Hand crank for a traditional-looking coffee mill, with some ornament. Datum: the thrust washer's top face, on the spindle axis.

- The washer, 18 mm across, carries the crank.
- Spindle: a 9 mm square from -2.5 to 12 mm, then M8 thread. It must slide 1.25 mm up and 1.9 mm down from there while driving.
- A hand nut above has a 45-degree cone, 15 mm across at its lower face, 14.5 mm up. It must centre and hold by friction.
- A wooden knob, 35 mm across with a 20 mm foot, spins on a pin. The pin's 5.9 mm tenon passes through 8 mm of metal and is peened below.
- The bowl's rim, radius 62.5 mm, lies 1.5 mm below datum. Keep the hand well clear.
- Knob foot at most 70 mm up; whole swing within 260 mm.
- 3 N m with no more than 40 N; 100 N down or sideways in a jam.
- 20,000 a year.

A radius of 100 mm turns 3 N m into 30 N at the knob and sweeps 235 mm. The arm rises in a curve from the hub to a pad whose top is 46 mm up, so it passes more than 30 mm above the rim.

Grey iron, sand cast, gives the curved arm and its ten raised scales at no extra work. The arm is an oval, 7.6 mm thick and 16.5 to 20 mm wide before it spreads into the pad. Pushed down with 100 N, it sees about 100 × 85 / 96 mm³ = 88 MPa beside the hub, under half the strength of common grey iron.

The hub is 16 mm high. Its broached 9.1 mm square keeps 10 mm engaged at the spindle's lowest place. A 45-degree countersink, 18 mm across and 2 mm deep, seats the nut.

Hub and pad are milled, and the pad, 8 mm thick, has a 6 mm hole for the tenon. The crank is tumbled, blackened and oiled.

The model, in CadQuery:

```python
"""Crank."""

import cadquery as cq

SQUARE_HOLE = 9.1
CRANK_R = 100
HUB_H, HUB_WAIST, HUB_R, HUB_LOW_R, HUB_TOP_R, HUB_EDGE = 16, 7.5, 13.3, 12.2, 11.7, 0.8
SINK_D = 18
SINK_H = 2
ARM_T, ARM_BEND, ARM_CROWN, ARM_STEP = 7.6, 95, 85, 9
ARM_WIDTHS, ARM_END_W = (20, 18, 17, 16.5, 16.5, 17, 17), 22.5  # from the crown down to the hub, and at the pad
PAD_R, PAD_Z, PAD_H, PAD_ROUND = 12, 38, 8, 2
SCALES, SCALE_FROM, SCALE_STEP, SCALE_R, SCALE_TILT, SCALE_H = 10, 43, 4.2, 6, 25, 0.9
TENON_HOLE = 6


def turned(*points):
    """A solid of revolution about Z through (radius, height) points."""
    return cq.Workplane("XZ").polyline(points).close().revolve(360, (0, 0, 0), (0, 1, 0))


def on_arm(angle):
    """The place on the arm's centre line, so many degrees down from its crown."""
    return (cq.Location((ARM_CROWN, 0, PAD_Z + PAD_H / 2 - ARM_BEND))
            * cq.Location((0, 0, 0), (0, 1, 0), -angle)
            * cq.Location((0, 0, ARM_BEND)))


def crank_casting():
    """Hub, rising arm with its row of scales, and the pad for the knob."""
    sections = [cq.Workplane("YZ", origin=(CRANK_R, 0, PAD_Z + PAD_H / 2)).ellipse(ARM_END_W / 2, ARM_T / 2).val()]
    for k, width in enumerate(ARM_WIDTHS):
        plane = cq.Plane(on_arm(k * ARM_STEP) * cq.Plane.named("YZ").location)
        sections.append(cq.Workplane(plane).ellipse(width / 2, ARM_T / 2).val())
    crank = cq.Workplane(obj=cq.Solid.makeLoft(sections))

    scale = cq.Solid.makeCone(SCALE_R + 0.3, SCALE_R, 1.8, pnt=cq.Vector(0, 0, -1.8))
    for k in range(SCALES):
        place = (on_arm(SCALE_FROM - k * SCALE_STEP)
                 * cq.Location((0, 0, ARM_T / 2 + SCALE_H))
                 * cq.Location((0, 0, 0), (0, 1, 0), -SCALE_TILT)
                 * cq.Location((-SCALE_R, 0, 0)))
        crank = crank.union(cq.Workplane(obj=scale.moved(place)))

    hub = turned((0, 0), (HUB_LOW_R - HUB_EDGE, 0), (HUB_LOW_R, HUB_EDGE), (HUB_R, HUB_WAIST), (HUB_TOP_R + 0.4, HUB_WAIST + 3),
                 (HUB_TOP_R, HUB_H - HUB_EDGE), (HUB_TOP_R - HUB_EDGE, HUB_H), (0, HUB_H))
    pad = (
        cq.Workplane(obj=cq.Solid.makeCone(PAD_R + 0.3, PAD_R - 0.7, PAD_H, pnt=cq.Vector(CRANK_R, 0, PAD_Z)))
        .faces("<Z").edges().fillet(PAD_ROUND)
    )
    return crank.union(hub).union(pad)


sink = cq.Solid.makeCone(SINK_D / 2 - SINK_H, SINK_D / 2, SINK_H, pnt=cq.Vector(0, 0, HUB_H - SINK_H))
tenon_hole = cq.Workplane(origin=(CRANK_R, 0, PAD_Z)).circle(TENON_HOLE / 2).extrude(2 * PAD_H, both=True)

result = (
    crank_casting()
    .cut(cq.Workplane(obj=sink))
    .cut(cq.Workplane().box(SQUARE_HOLE, SQUARE_HOLE, 2 * HUB_H))
    .cut(tenon_hole)
)
```
